A cage-carrying robot needs a top panel that closes its body round a lifting disc and bears a person's foot, 1,000 N anywhere. Measured from the disc's axis, the covers leave an opening 661 mm wide and 881 mm long; beyond 270 mm from the middle its sides lean in by 1.5 degrees, and its corners have a radius of about 80 mm. The disc is 636 mm across, turns, and rises through the panel with up to 1 mm of wander. Cover ribs carry the panel at x ±321, y ±263 and at x ±190, y ±431. A rolled hoop 12 mm high, joists at y ±348 and rails at y ±416, all steel, are welded underneath. So are eight M5 studs, which drop into holes in the ribs; an inner deck, welded to the hoop, is screwed to the chassis and holds the panel down. Hands touch the upper edges. The hall is dry, and 300 panels are needed a year.

The stiffeners underneath are welded steel, so the panel is steel sheet too, of S235, laser cut because 300 a year need no press tool.

The outline is 660 by 880 mm, which leaves about 0.5 mm to the covers all round. Its ends narrow with the covers' lean, and the corners have a radius of 80.

The hole is 644 mm, a gap of 4 mm round the disc, well over its 1 mm of wander. That leaves only 330 − 322 = 8 mm of sheet at each side, too little to carry a foot alone; the hoop does that work there.

With hoop, joists and rails, 2 mm sheet should see about 165 MPa under 1,000 N and sink 1.6 mm at a corner, an estimate still to be tested. DC01 is only sure to bear 140 MPa before it yields, 25 MPa too little, so a foot could leave a lasting dent. The sheet is therefore S235, which bears at least 235 MPa, 1.4 times the estimate. The model is only the bare sheet, without the hoop, joists, rails and studs welded underneath. The panel has no screw holes of its own. Its upper edges are broken by 0.5 mm, round the outside and round the hole, because hands meet them.

The model, in build123d:

```python
"""Deck."""

import math
from build123d import *

WIDTH, LENGTH, CORNER_R = 700, 920, 100
SEAM_Y = 270
FLANK_DRAFT = 1.5  # the end covers' flanks lean in to leave the forming tool
DECK_T, DECK_INSET, DISC_GAP = 2, 20, 4  # DECK_T: sheet of S235, since DC01 could yield under a foot
DISC_D = 636
EDGE_BREAK = 0.5  # on the cut rims that a hand meets
RECESS_D = DISC_D + 2 * DISC_GAP


def mirrored(half):
    """A whole outline from its right half."""
    return half + [(-u, v) for u, v in half[::-1]]


def flank_x(y):
    """Half the body's width along an end cover."""
    return WIDTH / 2 - (abs(y) - SEAM_Y) * math.tan(math.radians(FLANK_DRAFT))


x, end = WIDTH / 2 - DECK_INSET, (flank_x(LENGTH / 2 - DECK_INSET) - DECK_INSET, LENGTH / 2 - DECK_INSET)
with BuildPart() as deck:
    with BuildSketch() as flat:
        Polygon(*mirrored([(end[0], -end[1]), (x, -SEAM_Y), (x, SEAM_Y), end]), align=None)
        fillet([v for v in flat.vertices() if abs(v.Y) > SEAM_Y + 1], CORNER_R - DECK_INSET)
        Circle(RECESS_D / 2, mode=Mode.SUBTRACT)
    extrude(amount=DECK_T)
    chamfer(deck.edges().group_by(Axis.Z)[-1], EDGE_BREAK)

result = deck.part
```
